Base of a gantry carriage beside a beam; 40 a year. Datum: beam centreline x = 0 (x down), ram axis y = 0, in mm.

- On top: four guide blocks, 70 wide, 84 long, flange 14, at x ±68, y -33 and 280; M8 threads 57 x 45.
- Below: welded ram box, x -120 to 305, y within ±132.
- Gearbox from below at (20, 186): spigot 60, M8 at 64 x 108, ±1.5 along x.
- Gearbox from above at (-226, -6): spigot 60, M8 at 108 x 64, ±1.5 along y.
- Chain bracket: M8 at 34 x 78 about (-322, -26).
- Switches M12 x 1: (20, 114), (20, 265), (-165, 51). Locking plunger M20 x 1.5: (-140, 0). Earth M6: (-315, 58).
- Spare M6 on top: four at x 222 and 282, y 98 and 116, in a recess 2 deep that runs from x 186 to the edge; three at (170, -108), (215, -52), (292, -60).
- Loads: at x 2,565, 1,750 N down and 280 N square to the plate; from end buffers, 9.5 kN at (0, -136) and (0, 335); from the ram's end buffers, on lugs welded under the plate, 9.5 kN down at (13, 44) or up at (117, 44).

Most things on the carriage take their position from this plate, and a box is welded under it. I use S235: plasma-cut, ground underneath and drilled, with its top ground and pocketed only after welding, when the distortion is over.

The finished thickness is 31 mm. Screw heads sink 11 mm from below and the block pockets take 2 mm from above, so 18 mm is clamped and an M8 x 30 reaches 12 mm into the 14 mm flange. The pockets at x = +68 locate their blocks against the inner wall. Those at -68 are 3 mm wider than the block on each side, so the two rails don't fight.

Each gearbox spigot sits in a slot 63 mm long and 60 mm wide, which gives the 1.5 mm of adjustment each way. The outline follows the blocks and the box, ends where the buffers strike, and narrows to a 164 mm tail for the second gearbox and the bracket. Three openings take out about 3.4 kg.

The part in CadQuery (millimetres):

```python
"""Carriage plate, drawn lying flat: z = 0 is its underside and the beam's side is up. In service x points down.

The y places near 950 and above count from the beam's end; taking off BOX_Y brings the ram axis to y = 0.
"""

import cadquery as cq

CLEAR = {4: 4.5, 5: 5.5, 6: 6.6, 8: 9, 10: 11, 12: 13.5}  # ISO 273, medium
COUNTERBORE = {6: 11, 8: 15, 10: 18}
EDGE_BREAK = 0.5
SWITCH_LEAD = 60
BLOCK_W, BLOCK_ACROSS, BLOCK_ALONG = 70, 57, 45  # HGW25 block
RAIL_X = 68
GUIDE_Y = (917, 1230)
RACK_R = 2 * 24 / 2  # pitch radius of the pinion on each gearbox: module 2, 24 teeth
ANGLE_SPIGOT = 60
ANGLE_BOLTS = (64, 108)
MESH_PLAY = 1.5  # slots let each gearbox slide so far toward its rack or away, to set the backlash
CROSS_DRIVE, RAM_DRIVE_X = (20, 1136), -226
SWITCH_XY = [(CROSS_DRIVE[0], y) for y in (1064, 1215)]
CARRIAGE_T, CARRIAGE_SUNK, POCKET = 31, 11, 2
BOX_Y = 950
BOX_HALF = 136
BOX_X0 = -120
BOX_X1 = 305
CARRIAGE_FAR, CARRIAGE_STEP, CARRIAGE_COVE = 1285, 135, 70
POCKET_EDGE, POCKET_HALF, POCKET_R = 118, 50, 10
TAIL_X, TAIL_HALF = -356, 82
RAM_BUFFER_X = (235, -105)
TAIL_SWITCH = (RAM_BUFFER_X[1] - SWITCH_LEAD, 1001)
LOCK_AT = (-140, BOX_Y)
LOCK_THREAD = 20
POST_Y = 924
BRACKET_FOOT_X = -322
BRACKET_BOLTS = (34, 78)
CARRIAGE_EARTH = (-315, 1008)
RAM_RACK_X = -30


def grid(across, along, centre=(0, 0)):
    return [(centre[0] + i * across / 2, centre[1] + j * along / 2) for i in (-1, 1) for j in (-1, 1)]


RAM_DRIVE = (RAM_DRIVE_X, BOX_Y + RAM_RACK_X + RACK_R)
ANGLE_BOLT_XY = grid(*ANGLE_BOLTS, CROSS_DRIVE) + grid(*ANGLE_BOLTS[::-1], RAM_DRIVE)
GUIDE_XY = [(s * RAIL_X, y) for s in (-1, 1) for y in GUIDE_Y]
GUIDE_BOLTS = [p for at in GUIDE_XY for p in grid(BLOCK_ACROSS, BLOCK_ALONG, at)]
BRACKET_XY = grid(*BRACKET_BOLTS, (BRACKET_FOOT_X, POST_Y))


def rounded(w, h, r, centre, depth):
    """A block with rounded corners that reaches down from the top face."""
    return (
        cq.Workplane("XY", origin=(*centre, CARRIAGE_T - depth))
        .rect(w, h)
        .extrude(depth)
        .edges("|Z")
        .fillet(r)
    )


def from_below(points):
    """Places counted from the beam's end, as seen on the underside's workplane."""
    return [(x, BOX_Y - y) for x, y in points]


def carriage_blank():
    far = CARRIAGE_FAR - BOX_Y
    outline = [
        (BOX_X1, -BOX_HALF), (BOX_X1, BOX_HALF), (CARRIAGE_STEP, BOX_HALF), (CARRIAGE_STEP, far), (BOX_X0, far),
        (BOX_X0, TAIL_HALF), (TAIL_X, TAIL_HALF), (TAIL_X, -TAIL_HALF), (BOX_X0, -TAIL_HALF), (BOX_X0, -BOX_HALF),
    ]
    tail_corners = cq.selectors.BoxSelector(
        (BOX_X0 - 1, -TAIL_HALF - 1, 0), (BOX_X0 + 1, TAIL_HALF + 1, CARRIAGE_T)
    )
    return (
        cq.Workplane("XY")
        .polyline(outline)
        .close()
        .extrude(CARRIAGE_T)
        .edges("|Z")
        .edges("<X or >X or <Y or >Y")
        .fillet(4)
        .edges("|Z")
        .edges(cq.selectors.NearestToPointSelector((CARRIAGE_STEP, BOX_HALF, CARRIAGE_T / 2)))
        .fillet(CARRIAGE_COVE)
        .edges("|Z")
        .edges(tail_corners)
        .fillet(30)
    )


RECESS = (186, 88, 126, 2)  # from x, between y and y, depth
RECESS_M6, FACE_M6 = [(222, 98), (222, 116), (282, 98), (282, 116)], [(170, -108), (215, -52), (292, -60)]
BLOCK_POCKETS = [(x, y) for x in ((RAIL_X - BLOCK_W / 2, POCKET_EDGE), (-RAIL_X - BLOCK_W / 2 - 3, BLOCK_W / 2 + 3 - RAIL_X))
                 for y in ((BOX_Y - BOX_HALF - 2 * POCKET_R, GUIDE_Y[0] + POCKET_HALF), (CARRIAGE_FAR + 2 * POCKET_R, GUIDE_Y[1] - POCKET_HALF))]

top = cq.Workplane("XY", origin=(0, 0, CARRIAGE_T))
recess_floor = cq.Workplane("XY", origin=(0, 0, CARRIAGE_T - RECESS[3]))
underside = cq.Workplane(cq.Plane(origin=(0, 0, 0), xDir=(1, 0, 0), normal=(0, 0, -1)))

# windows
part = (
    carriage_blank()
    .copyWorkplane(top)
    .moveTo(252, 0)
    .circle(41)
    .cutBlind(-CARRIAGE_T)
    .cut(rounded(46, 92, 18, (145, 25), CARRIAGE_T))
    .cut(rounded(90, 56, 24, (-55, 50), CARRIAGE_T))
)

# recess, block pockets and spigot slots
recess_x, recess_y0, recess_y1, recess_depth = RECESS
part = (
    part.copyWorkplane(top)
    .moveTo(BOX_X1, (recess_y0 + recess_y1) / 2)
    .slot2D(2 * (BOX_X1 - recess_x), recess_y1 - recess_y0)
    .cutBlind(-recess_depth)
)
for (x0, x1), (y0, y1) in BLOCK_POCKETS:
    part = part.cut(rounded(x1 - x0, abs(y1 - y0), POCKET_R, ((x0 + x1) / 2, (y0 + y1) / 2 - BOX_Y), POCKET))
for (x, y), turn in ((CROSS_DRIVE, 0), (RAM_DRIVE, 90)):
    part = (
        part.copyWorkplane(top)
        .moveTo(x, y - BOX_Y)
        .slot2D(ANGLE_SPIGOT + 2 * MESH_PLAY, ANGLE_SPIGOT, turn)
        .cutBlind(-CARRIAGE_T)
    )

part = part.faces("|Z").faces("<Z or >Z").edges().chamfer(EDGE_BREAK)
part = part.faces("|Z").faces(">Z[1]").edges(">X or <Y or >Y").chamfer(EDGE_BREAK)  # the sills of recess and pockets

# M6 holes from above
part = (
    part.copyWorkplane(top)
    .pushPoints(FACE_M6)
    .cskHole(6, 6 + 2 * EDGE_BREAK, 90, depth=18)
    .copyWorkplane(recess_floor)
    .pushPoints(RECESS_M6)
    .cskHole(6, 6 + 2 * EDGE_BREAK, 90, depth=18 - RECESS[3])
)

# through holes from the underside
part = (
    part.copyWorkplane(underside)
    .pushPoints(from_below(GUIDE_BOLTS))
    .cboreHole(CLEAR[8], COUNTERBORE[8], CARRIAGE_SUNK)
    .pushPoints(from_below(ANGLE_BOLT_XY + BRACKET_XY))
    .cskHole(8, 8 + 2 * EDGE_BREAK, 90)
    .pushPoints(from_below([*SWITCH_XY, TAIL_SWITCH]))
    .hole(12)
    .pushPoints(from_below([LOCK_AT]))
    .hole(LOCK_THREAD)
    .pushPoints(from_below([CARRIAGE_EARTH]))
    .cskHole(6, 6 + 2 * EDGE_BREAK, 90)
)

result = part
```
